- Houses the needle valve of an airless spray gun: paint at 120 bar, 80 °C, with solvents; control air at 5 to 8 bar. 1,000 a year.
- Datum: front face, z rearward; x, y from the needle axis, y up.
- Front: tip nut M18x1; seat M12x1, head landing at z −9.5 over a 12 × 1 O-ring.
- Packing screw M8x0.5; 7.3 mm thrust ring seated at z 7.8; 4.7 mm packing pocket to z 10.
- Needle 2 mm, 2.5 mm from z 12; rod seal 2.5 × 5.5 × 1.8 at z 12.2.
- Piston, 17 mm bore, front at z 15.2, moves 1 mm back.
- Rear, z 21: 16.95 mm cover spigot; M3 screws at (8, 8), (−8, −8); paint fitting M6x0.75 at (−8.7, 8.7), sealing in 4.7 mm bore from z 11; air at (8.7, −8.7), 3 × 1 O-ring.
- Side face at x −12.5: 6.8 mm plug M6x0.75 at z 3.8.
- Below: two M5, x ±5.5, z 6.5.
- Needle-seal leaks must show outside.

Wet paint and solvents at 120 bar call for stainless; 303 cuts well, and at 1,000 a year the body is turned from both ends, milled, drilled, tapped and passivated. The axial bores step down from one end or the other, except the rod seal's groove behind its 4.5 mm rim.

A 25 mm square leaves 0.8 mm beside the rear M6 thread. That wall stays dry, because the fitting seals deeper, in the 4.7 mm bore. The boss is 1.2 mm thick round the seat's O-ring recess: 12 MPa × 14.2 / 2.4 = 71 MPa, against about 240 MPa yield.

Paint reaches the seat chamber through a 2 mm hole at 40 degrees. It is drilled through the open boss, so it needs no plug, and a cone gives the drill a square start. Air enters ahead of the piston through a 1 mm slot at the cylinder floor.

A 2.1 mm guide, 0.6 mm long, backs the packing up. Behind it, a 1 mm hole at z 11.2 drains leaks to the side.

The model, in FreeCAD:

```python
"""Body."""

import FreeCAD as App
import Part
from FreeCAD import Vector
from math import cos, hypot, radians, sin, tan

MOUTH = 0.2
SIDE, CORNER, EDGE = 25, 1.7, 0.4
BODY_L = 21
PORT_OFF = 8.7
FLUID_AT, AIR_AT = (-PORT_OFF, PORT_OFF), (PORT_OFF, -PORT_OFF)
SCREW_D = 3
SCREW_P = 0.5
SCREW_AT = [(8, 8), (-8, -8)]
SCREW_TAP = 6.5
SCREW_DRILL = 8
MOUNT_D, MOUNT_P, MOUNT_TAP, MOUNT_DRILL = 5, 0.8, 6.8, 8.1  # two M5 in the underside for the machine's bracket
MOUNT_SPAN, MOUNT_Z = 11, 6.5
BOSS_D = 18
BOSS_L = 9.5
BOSS_NECK, BOSS_RELIEF, BOSS_LEAD = 16.6, 2, 0.7
SEAT_D = 12
SEAT_P = 1
GLAND_RING = (3.2, 1)
GLAND, GLAND_W = 0.75, 1.4  # depth and width for a 1 mm cord
GLAND_D = GLAND_RING[0] + 2 * GLAND  # the bore in which packing and fluid fitting seal
GLAND_LEAD = 0.45
SEAT_RECESS, SEAT_TAP_Z = 14.2, -1.2
CONE_Z, CHAMBER_D, CHAMBER_Z = 0.3, 8.2, 4.8
PACK_D, PACK_P, PACK_TAP_Z, PACKING_Z = 8, 0.5, 7, 7.8  # M8x0.5, and the shoulder for the thrust ring
GUIDE_D, GUIDE_L, DRAIN_D = 2.1, 0.6, 2.8  # the close guide backs the packing up
CUP_Z, CUP_GROOVE, CUP_MOUTH = 12.2, 2, 4.5  # the U-cup is folded in behind a rim
CYLINDER_D, CYLINDER_Z, CYLINDER_LEAD = 17, 14.7, 0.6
PASSAGE, SIDE_BORE, SIDE_BORE_L = 2.5, 2, 10
SLANT_D, SLANT_ANGLE = 2, 40
LEAK_Z, LEAK_D, LEAK_L, LEAK_MOUTH, LEAK_MOUTH_L = 11.2, 1, 12, 2, 7.5  # drains the needle between packing and U-cup
AIR_RECESS, AIR_DRILL = 5.25, 7
AIR_SLOT_D, AIR_SLOT_W, AIR_SLOT_OFF = 10, 1, 4.8
PORT_D, PORT_P = 6, 0.75  # M6x0.75; the side port also takes a circulation fitting
PORT_SINK = 6.5
SIDE_PORT_Z = 3.8
SIDE_PORT_L, PORT_PLAIN = 6.8, 1.15
REAR_TAP, REAR_CORE, REAR_PORT_L, REAR_DRILL = 6.8, 7.2, 10.5, 4.5
PACKING_FLANGE = 0.8
CUP_D = 5.5
NOSE_GAP = 0.5
CONE_W = (SEAT_D - SEAT_P - CHAMBER_D) / 2
CONE_L = CONE_W * tan(radians(SLANT_ANGLE))
PACKING_L = PACKING_FLANGE + GLAND_W
POCKET_Z = PACKING_Z + PACKING_L
DRAIN_Z = POCKET_Z + GUIDE_L
SLANT_R = CHAMBER_D / 2 + CONE_W / 2
SLANT_AT = Vector(*FLUID_AT, 0).normalize() * SLANT_R + Vector(0, 0, CONE_Z + CONE_L / 2)
SLANT_WAY = Vector(*FLUID_AT, 0).normalize() * sin(radians(SLANT_ANGLE)) + Vector(0, 0, cos(radians(SLANT_ANGLE)))
SLANT_L = (hypot(*FLUID_AT) - SLANT_R) / sin(radians(SLANT_ANGLE))
FLUID_DRILL = BODY_L - (SLANT_AT + SLANT_WAY * SLANT_L).z + SLANT_D / 2
POINT = {118: 0.3, 140: 0.182, 180: 0}  # length of a drill's point, in diameters


def turned(*points):
    """A solid turned about the Z axis, from (diameter, z) points."""
    outline = [Vector(d / 2, 0, z) for d, z in points]
    face = Part.Face(Part.makePolygon(outline + outline[:1]))
    return face.revolve(Vector(0, 0, 0), Vector(0, 0, 1), 360)


def drill(d, depth, angle=140):
    """A drilled hole with its point, down from the origin."""
    return turned((0, 0), (d, 0), (d, -depth), (0, -depth - POINT[angle] * d))


def tapped(d, pitch, thread, depth, mouth, angle=140):
    """A blind tapped hole with a countersunk mouth, down from the origin."""
    core = d - pitch
    return turned((0, 0), (mouth, 0), (d, (d - mouth) / 2), (d, -thread), (core, -thread), (core, -depth), (0, -depth - POINT[angle] * core))


def block(length):
    """The square block with all its edges chamfered."""
    solid = Part.makeBox(SIDE, SIDE, length, Vector(-SIDE / 2, -SIDE / 2, 0))
    solid = solid.makeChamfer(CORNER, [e for e in solid.Edges if e.BoundBox.ZLength > 1])
    return solid.makeChamfer(EDGE, [e for e in solid.Edges if e.BoundBox.ZLength < 1])


def seal_bore():
    """The plain bore and its lead-in under the rear port's thread."""
    return turned((0, -REAR_CORE), (PORT_D - PORT_P, -REAR_CORE), (GLAND_D, -REAR_CORE - GLAND_LEAD), (GLAND_D, NOSE_GAP - REAR_PORT_L),
                  (REAR_DRILL, NOSE_GAP - REAR_PORT_L), (REAR_DRILL, -REAR_PORT_L), (0, -REAR_PORT_L))


def facing(at, way=Vector(0, 0, 1)):
    """The placement at a point that turns the Z axis to the given way."""
    return App.Placement(at, App.Rotation(Vector(0, 0, 1), way))


core, pocket = SEAT_D - SEAT_P, PACK_D - PACK_P
fluid = facing(Vector(*FLUID_AT, BODY_L))
air = facing(Vector(*AIR_AT, BODY_L))
near = facing(Vector(-SIDE / 2, 0, SIDE_PORT_Z), Vector(-1, 0, 0))
far = facing(Vector(SIDE / 2, 0, LEAK_Z), Vector(1, 0, 0))
cuts = [
    (fluid, tapped(PORT_D, PORT_P, REAR_TAP, REAR_CORE, PORT_D + MOUTH, 180)),
    (fluid, seal_bore()),
    (fluid, drill(PASSAGE, FLUID_DRILL)),
    (facing(SLANT_AT - SLANT_WAY, SLANT_WAY * -1), drill(SLANT_D, SLANT_L + 1, 118)),
    (air, drill(AIR_RECESS, GLAND, 180)),
    (air, drill(PASSAGE, AIR_DRILL)),
    *[(facing(Vector(*at, BODY_L)), tapped(SCREW_D, SCREW_P, SCREW_TAP, SCREW_DRILL, SCREW_D + MOUTH)) for at in SCREW_AT],
    (near, tapped(PORT_D, PORT_P, SIDE_PORT_L - PORT_PLAIN, SIDE_PORT_L, PORT_SINK, 180)),
    (near, drill(SIDE_BORE, SIDE_BORE_L)),
    (far, drill(LEAK_MOUTH, LEAK_MOUTH_L, 118)),
    (far, drill(LEAK_D, LEAK_L, 118)),
    *[(facing(Vector(way * MOUNT_SPAN / 2, -SIDE / 2, MOUNT_Z), Vector(0, -1, 0)),
       tapped(MOUNT_D, MOUNT_P, MOUNT_TAP, MOUNT_DRILL, MOUNT_D + MOUTH)) for way in (1, -1)],
]
body = block(BODY_L).fuse(
    turned((0, 0), (BOSS_NECK, 0), (BOSS_NECK, -BOSS_RELIEF), (BOSS_D, -BOSS_RELIEF), (BOSS_D, BOSS_LEAD - BOSS_L), (BOSS_D - 2 * BOSS_LEAD, -BOSS_L), (0, -BOSS_L))
)
# Seat thread, chamber, packing, needle passage, U-cup and cylinder
body = body.cut(
    turned((0, -BOSS_L), (SEAT_RECESS, -BOSS_L), (SEAT_RECESS, GLAND - BOSS_L), (SEAT_D, GLAND - BOSS_L), (SEAT_D, SEAT_TAP_Z), (core, SEAT_TAP_Z),
           (core, CONE_Z), (CHAMBER_D, CONE_Z + CONE_L), (CHAMBER_D, CHAMBER_Z), (PACK_D, CHAMBER_Z), (PACK_D, PACK_TAP_Z), (pocket, PACK_TAP_Z),
           (pocket, PACKING_Z), (GLAND_D + GLAND_LEAD, PACKING_Z), (GLAND_D, PACKING_Z + GLAND_LEAD), (GLAND_D, POCKET_Z),
           (GUIDE_D, POCKET_Z), (GUIDE_D, DRAIN_Z), (DRAIN_D, DRAIN_Z), (DRAIN_D, CUP_Z), (CUP_D, CUP_Z), (CUP_D, CUP_Z + CUP_GROOVE),
           (CUP_MOUTH, CUP_Z + CUP_GROOVE), (CUP_MOUTH, CYLINDER_Z - MOUTH), (CUP_MOUTH + MOUTH, CYLINDER_Z),
           (CYLINDER_D, CYLINDER_Z), (CYLINDER_D, BODY_L - CYLINDER_LEAD), (CYLINDER_D + CYLINDER_LEAD, BODY_L), (0, BODY_L))
)
for placement, hole in cuts:
    hole.Placement = placement
    body = body.cut(hole)
# A slot at the cylinder's floor lets the air in ahead of the piston
body = body.cut(
    Part.makeCylinder(AIR_SLOT_D / 2, AIR_SLOT_W, Vector(AIR_SLOT_OFF, -AIR_SLOT_OFF, CYLINDER_Z))
)

result = body.removeSplitter()
Part.show(result)
```
